This bracket carries the front of the drawer slide under a drone's battery tray that is on the right as seen from in front of the nose, and catches the tray's latch. Measure from where the slide's centre line crosses above an 18 mm cross tube. M3 bolts go down through that tube 19.5 mm to each side; the slide lies on top, 27 mm wide, with M3 screws 18.9 and 54.9 mm forward. With the tray shut, a 4 mm spring pin on it stands 20 mm outboard and 84.9 mm forward, its tip 2.5 mm below the slide's underside. The pin can lift 4 mm. It arrives from the front as the tray is pushed in and must lift and drop without being touched. The battery puts up to 50 N on this corner; 500 a year.

Slide, tube and latch can all share one plane, so a single plate of 2 mm aluminium 6061-T6 does the three jobs, laser cut with one bend.

A 52 x 14 mm bar lies on the cross tube and takes its two bolts. A tongue 16 mm wide runs forward under the slide, past both slide screws. At its front end an arm reaches outboard to a 5 mm hole for the pin, 1 mm larger than the pin so that it drops in despite some play in the slide.

The pin's tip is 2.5 mm below the plate's top and would strike a flat front edge. The plate therefore continues forward as a 12 mm wide ramp bent down by 30°. Its end lies about 4.6 mm below the top, so the pin lands on the slope and rides up. The bend's inner radius is 6 mm, three times the thickness, because this hard temper cracks on tight bends.

The model, in CadQuery:

```python
"""Front shoe. The right one: x runs outboard from the slide's centre line, and y toward the tail from the drone's middle, so that the cross tube's axis lies at y = -177.1; z = 0 is the middle of the plate's thickness."""

import math
import cadquery as cq

M3_CLEAR = 3.4
BRACE_U = 208
LEG_V = 58
LEG_X = BRACE_U * math.cos(math.radians(30)) - LEG_V * math.sin(math.radians(30))
LEG_Y = BRACE_U * math.sin(math.radians(30)) + LEG_V * math.cos(math.radians(30))
KNEE_Z, SKID_X, FOOT_Y = 420, 264, 315
FOAM_D = 40
SKID_Z = FOAM_D / 2
CROSS_Z = 363
LEG_PATH = [cq.Vector(LEG_X, LEG_Y, KNEE_Z), cq.Vector(SKID_X, FOOT_Y, SKID_Z)]
LEG_WAY = (LEG_PATH[1] - LEG_PATH[0]).normalized()
CROSS_AT = LEG_PATH[0] + LEG_WAY * ((CROSS_Z - KNEE_Z) / LEG_WAY.z)
SHOE_T, SHOE_BAR, SHOE_W, SHOE_BOLT = 2, (52, 14), 16, 19.5  # brackets between slides and cross tubes
SHOE_SCREWS = (-232, -196)
SLIDE_X = 84
SLIDE_FRONT = -266
LATCH_X = 104
LATCH_Y = -262
KEEPER_D = 5
KEEPER_W, RAMP_Y, RAMP_R, RAMP_L, RAMP_ANGLE = 12, -270, 6, 7, 30  # a ramp before each keeper lifts its pin as the tray is pushed home

y = -CROSS_AT.y
reach = SLIDE_FRONT - 2
bar_x, bar_y = SHOE_BAR[0] / 2, SHOE_BAR[1] / 2
keeper_x = LATCH_X - SLIDE_X
keeper_in, keeper_out = keeper_x - KEEPER_W / 2, keeper_x + KEEPER_W / 2

# The shoe lies on the cross tube at y, and its tongue runs forward under the slide
shoe = (
    cq.Workplane("XY")
    .polyline([
        (-bar_x, y + bar_y),
        (-bar_x, y - bar_y),
        (-SHOE_W / 2, y - bar_y),
        (-SHOE_W / 2, reach),
        (keeper_in, reach),
        (keeper_in, RAMP_Y),
        (keeper_out, RAMP_Y),
        (keeper_out, 2 * LATCH_Y - reach),
        (SHOE_W / 2, 2 * LATCH_Y - reach),
        (SHOE_W / 2, y - bar_y),
        (bar_x, y - bar_y),
        (bar_x, y + bar_y),
    ])
    .close()
    .extrude(SHOE_T / 2, both=True)
    .edges("|Z")
    .filter(lambda e: e.Center().y > RAMP_Y + 1)
    .fillet(1.5)
)
shoe = (
    shoe.faces(">Z")
    .workplane(origin=(0, 0, 0))
    .pushPoints([(-SHOE_BOLT, y), (SHOE_BOLT, y), *[(0, at) for at in SHOE_SCREWS]])
    .hole(M3_CLEAR)
)
shoe = (
    shoe.faces(">Z")
    .workplane(origin=(0, 0, 0))
    .pushPoints([(keeper_x, LATCH_Y)])
    .hole(KEEPER_D)
)


def ramp_point(r, angle, along=0):
    """A point (y, z) of the ramp's bend at radius r, or so far along the straight beyond it."""
    a = math.radians(angle)
    return (
        RAMP_Y - r * math.sin(a) - along * math.cos(a),
        -SHOE_T / 2 - RAMP_R + r * math.cos(a) - along * math.sin(a),
    )


top_r = RAMP_R + SHOE_T
ramp = (
    cq.Workplane("YZ")
    .workplane(offset=keeper_in)
    .moveTo(*ramp_point(top_r, 0))
    .threePointArc(ramp_point(top_r, RAMP_ANGLE / 2), ramp_point(top_r, RAMP_ANGLE))
    .lineTo(*ramp_point(top_r, RAMP_ANGLE, RAMP_L))
    .lineTo(*ramp_point(RAMP_R, RAMP_ANGLE, RAMP_L))
    .lineTo(*ramp_point(RAMP_R, RAMP_ANGLE))
    .threePointArc(ramp_point(RAMP_R, RAMP_ANGLE / 2), ramp_point(RAMP_R, 0))
    .close()
    .extrude(KEEPER_W)
)

result = shoe.union(ramp)
```
